- Hangs beside an iron plate and keeps a tall travelling unit from tipping.
- Datum: the plate's upper outer edge, with "out" and "down" from there. The plate's lip is 68 high and overhangs its wall by 40.
- The unit's base lies 5 above the plate and reaches 90 out. Two M10 screws come down through it, 30 out and 70 apart.
- A roller runs under the lip. Its 14 mm eccentric pin is level, 83 down; the pin's head seats 44 out, and the pin must be lockable.
- An M12 catch screw points at the wall, 185 down. It may take 2.4 kN.
- One in two carries a brake: an M10 stud pushing an 8.4 mm pad at the lip, 55 down.
- One of the four bears a cable box on two M4 screws, set diagonally 88 × 26 apart, centred 130 down.
- 40 a year, all alike.

Everything here is a hole in a known place, so the part is a plain block with one hole pattern for all four positions. It runs from 7 to 50 out, which leaves 6 of metal outside the pin head's seat, and it is 110 long. It is 205 high, so the catch screw has 15 below its centre.

The catch screw is the hard case: 2,400 N × 190 = 456 N m at the top face. Bending is 456,000 / (110 × 43² / 6) = 13 MPa. The M10 screws have a lever of 20 to the outer edge and see about 11 kN each, so their threads are tapped 24 deep. Aluminium is ample and mills quickly. An M6 hole from the side locks the roller's pin. The block is milled square, drilled from three sides, chamfered by 0.5, and powder coated with its holes and top face masked: a coat of 0.08 would keep the pin out of its reamed bore.

CAD program (FreeCAD, mm):

```python
"""Apron. Hangs beside the plate's edge with a hold-down roller and a catch screw; the front one takes the brake.

x = 0 lies 200 inside the plate's edge, and -x leads out; y = 0 is the block's middle; z = 0 is the floor, 300 below the plate's top, and +z leads up.
"""

import FreeCAD as App
import Part
from FreeCAD import Vector

PLATE_W = 3000
PLATE_TOP = 300
LIP_H = 68
COLUMN_X = 1300
ROLLER_D = 30
PIN_D = 14
PIN_L = 54
PIN_HEAD = 17
PAD_L = 23
CLAMP_STUD = 30
CLAMP_GAP = 3
CLAMP_SEAT = PAD_L + CLAMP_STUD - CLAMP_GAP
BASE_GAP = 5
BASE_Z = PLATE_TOP + BASE_GAP
EDGE_U = COLUMN_X - PLATE_W / 2
GUIDE_SCREW_L = 20
APRON_IN = EDGE_U - 7
APRON_L = 110
APRON_H = 205
APRON_SCREW_X = -230
APRON_SCREWS_Y = (-35, 35)
APRON_CLAMP_Z = 245
APRON_OUT, HOLD_U, HOLD_Z = EDGE_U - CLAMP_SEAT, EDGE_U + 10, PLATE_TOP - LIP_H - ROLLER_D / 2
CATCH_Z = 115
OUTLET_Z = 170
BOX_SCREWS = ((-44, -13), (44, 13))
UP = Vector(0, 0, 1)
PITCH = {3: 0.5, 4: 0.7, 5: 0.8, 6: 1, 8: 1.25, 10: 1.5, 12: 1.75, 16: 2, 20: 2.5, 24: 3}
CLEAR = {3: 3.4, 4: 4.5, 5: 5.5, 6: 6.6, 8: 9, 10: 11, 12: 13.5, 16: 17.5, 20: 22}
LEAD_IN = 0.5
EDGE_BREAK = 0.5
APRON_R = 1


def drilled(at, out, d, depth):
    return [Part.makeCylinder(d / 2, depth, at, out * -1)]


def counterbored(at, out, d, depth, edge):
    # its chamfer runs on past the mouth, to cut clean
    rim = Part.makeCone(d / 2 + 2 * edge, d / 2, 2 * edge, at + out * edge, out * -1)
    return drilled(at, out, d, depth) + [rim]


def reamed(at, out, d, depth):
    return drilled(at, out, d, depth) + [Part.makeCone(d / 2 + LEAD_IN, d / 2, LEAD_IN, at, out * -1)]


def tapped(at, out, d, depth, pilot_depth=None):
    pitch = PITCH[d]
    pilot = round(d - pitch + 0.01, 1)
    return drilled(at, out, d, depth) + drilled(at, out, pilot, pilot_depth or depth + 2.5 * pitch)


def pin_holes(shoulder, out, face, inner):
    """A pin's seat through a wall that lies from inner to face beyond the roller."""
    seat = shoulder + out * PIN_L
    return counterbored(shoulder + out * face, out, PIN_HEAD + 1, face - PIN_L, EDGE_BREAK) + reamed(seat, out, PIN_D, PIN_L - inner + 1)


def clamp_holes(track, out, inner):
    return tapped(track + out * CLAMP_SEAT, out, 10, CLAMP_STUD + 2, CLAMP_SEAT - inner + 1)


def apron_holes():
    out, side, free = Vector(-1, 0, 0), Vector(0, 1, 0), (APRON_L - PIN_D) / 2 - GUIDE_SCREW_L
    lock = Vector(APRON_SCREW_X, APRON_L / 2, HOLD_Z)
    holes = clamp_holes(Vector(EDGE_U, 0, APRON_CLAMP_Z), out, EDGE_U - APRON_IN)
    for y in APRON_SCREWS_Y:
        holes += tapped(Vector(APRON_SCREW_X, y, BASE_Z), UP, 10, 24)
    holes += pin_holes(Vector(HOLD_U, 0, HOLD_Z), out, HOLD_U - APRON_OUT, HOLD_U - APRON_IN)
    holes += drilled(lock, side, CLEAR[6], free)
    holes += tapped(lock - side * (free - 1), side, 6, GUIDE_SCREW_L + 3)
    holes += tapped(Vector(APRON_OUT, 0, CATCH_Z), out, 12, APRON_IN - APRON_OUT + 4)
    for across, down in BOX_SCREWS:
        holes += tapped(Vector(APRON_OUT, across, OUTLET_Z - down), out, 4, 10)
    return holes


def apron_shape():
    block = Part.makeBox(APRON_IN - APRON_OUT, APRON_L, APRON_H, Vector(APRON_OUT, -APRON_L / 2, BASE_Z - APRON_H))
    middle = (APRON_OUT + APRON_IN) / 2
    block = block.makeFillet(APRON_R, [e for e in block.Edges if abs(e.CenterOfMass.x - middle) < 1])
    return block.makeChamfer(EDGE_BREAK, [e for e in block.Edges if abs(e.CenterOfMass.x - middle) > 1])


apron = apron_shape()
for hole in apron_holes():
    apron = apron.cut(hole)

result = apron
Part.show(result)
```
